- Joins a lead-screw nut to the underside of a moving gantry foot, trips the home switch and meets the end stops.
- Datum: screw axis, and the middle of the four fixing screws.
- Foot: flat, 24 mm above the axis; M4 screws from above on 35 mm across by 15 mm along.
- Nut: flange 27 mm wide, 17 mm over its flats, seated 8 mm behind the middle; 13 mm spigot, 2 mm long; two M3 screws 11 mm either side of the axis. The nut ends 32 mm behind the middle. Screw and nut go in from below.
- Rear buffer: 10 mm wide, 17.5 mm above the axis, on a wall that the nut must not touch.
- Front buffer: 10 mm wide, 16 mm outboard of the axis and 12 mm above it; meets the block 15 mm ahead of the middle.
- Switch roller: runs 23 mm to either side of the axis and needs a 30 degree ramp, 3 mm high, at the rear.
- Cover below: two 2.9 mm tapping screws, 19.5 mm either side.
- Thrust 170 N, both ways. 20 a year.

The nut's screws lie level with the screw axis, exactly where the block has to be open for fitting from below. So two lugs hang 9 mm under the split and surround the M3 inserts, with a slot between them for screw and spigot.

The thrust tips the block with 170 x 24 = 4.1 N m. Across fixing screws 15 mm apart that is 272 N, or 136 N on each of two M4 inserts, which are 8 mm long in holes 10 mm deep.

A post 11 mm square reaches 30 mm behind the middle. With a 5 mm buffer it stops the wall 35 mm away, so the nut's end stays 3 mm clear. Both sides carry the switch ramp, and one shape serves left and right.

It is printed in PETG upside down, on its flat top, so the lugs stand up without support. The layers lie parallel to the thrust.

The part in CadQuery (millimetres):

```python
"""Y nut block. The split lies on z = 0. The nut's flange is screwed from behind to two lugs, which hang into the cap."""

import math
import cadquery as cq

TAPPING_PILOT = {2.2: 1.7, 2.9: 2.3}
INSERT_L = {3: 6, 4: 8, 5: 10}  # heat-set inserts, in holes of d + 1
DECK = 50  # underside of the foot, above the bench
SCREW_PASS = 11
NUT_FLANGE = 27
NUT_HOLES = 22
NUT_BODY = 13
NUT_SPIGOT = 2
Y_SCREW_Z = 26
NUT_BLOCK_W = 46
NUT_BLOCK_L = 30
NUT_BLOCK_HOLES = (35, 15)
NUT_BLOCK_SEAT, NUT_LUG_W, NUT_LUG_L, NUT_LUG_H, NUT_CAP_HOLES = 8, 31, 19, 9, 39
NUT_POST_W, NUT_POST_END = 11, 30  # meets the rear buffer
RAMP_H, RAMP_ANGLE = 3, 30
RAMP_L = RAMP_H / math.tan(math.radians(RAMP_ANGLE))
SIDES = (1, -1)  # right, then left


height, side, rear = DECK - Y_SCREW_Z, NUT_BLOCK_W / 2, NUT_BLOCK_L / 2
half = [(side, -rear), (side, rear), (side - RAMP_H, rear + RAMP_L)]  # with a ramp for the roller of the Y switch
top = cq.Workplane("XY", origin=(0, 0, height))
seat = cq.Workplane("XZ", origin=(0, NUT_BLOCK_SEAT, 0))

post = cq.Workplane("XY", origin=(0, 0, height - NUT_POST_W)).box(
    NUT_POST_W, NUT_POST_END, NUT_POST_W, centered=(True, False, False)
)
lugs = cq.Workplane("XY", origin=(0, NUT_BLOCK_SEAT - NUT_LUG_L, -NUT_LUG_H)).box(
    NUT_LUG_W, NUT_LUG_L, NUT_LUG_H, centered=(True, False, False)
)
flange_room = cq.Workplane("XY", origin=(0, NUT_BLOCK_SEAT, 0)).box(
    NUT_FLANGE + 2, NUT_POST_END, NUT_LUG_H, centered=(True, False, False)
)

block = (
    cq.Workplane("XY")
    .polyline(half + [(-x, y) for x, y in half[::-1]])
    .close()
    .extrude(height)
    .union(post)
    .copyWorkplane(top)
    .rarray(*NUT_BLOCK_HOLES, 2, 2)
    .hole(5, INSERT_L[4] + 2)
    .union(lugs)
    .cut(flange_room)
)
for width, depth in ((SCREW_PASS, NUT_BLOCK_L), (NUT_BODY + 0.3, NUT_SPIGOT + 0.5)):  # both are open downward
    block = (
        block.copyWorkplane(seat)
        .center(0, -NUT_LUG_H / 2)
        .slot2D(NUT_LUG_H + width, width, 90)
        .cutBlind(depth)
    )
block = (
    block.copyWorkplane(seat)
    .pushPoints([(s * NUT_HOLES / 2, 0) for s in SIDES])
    .circle(4 / 2)
    .cutBlind(INSERT_L[3] + 2)
    .copyWorkplane(cq.Workplane("XY"))
    .pushPoints([(s * NUT_CAP_HOLES / 2, 0) for s in SIDES])
    .circle(TAPPING_PILOT[2.9] / 2)
    .cutBlind(10)
)

result = block
```
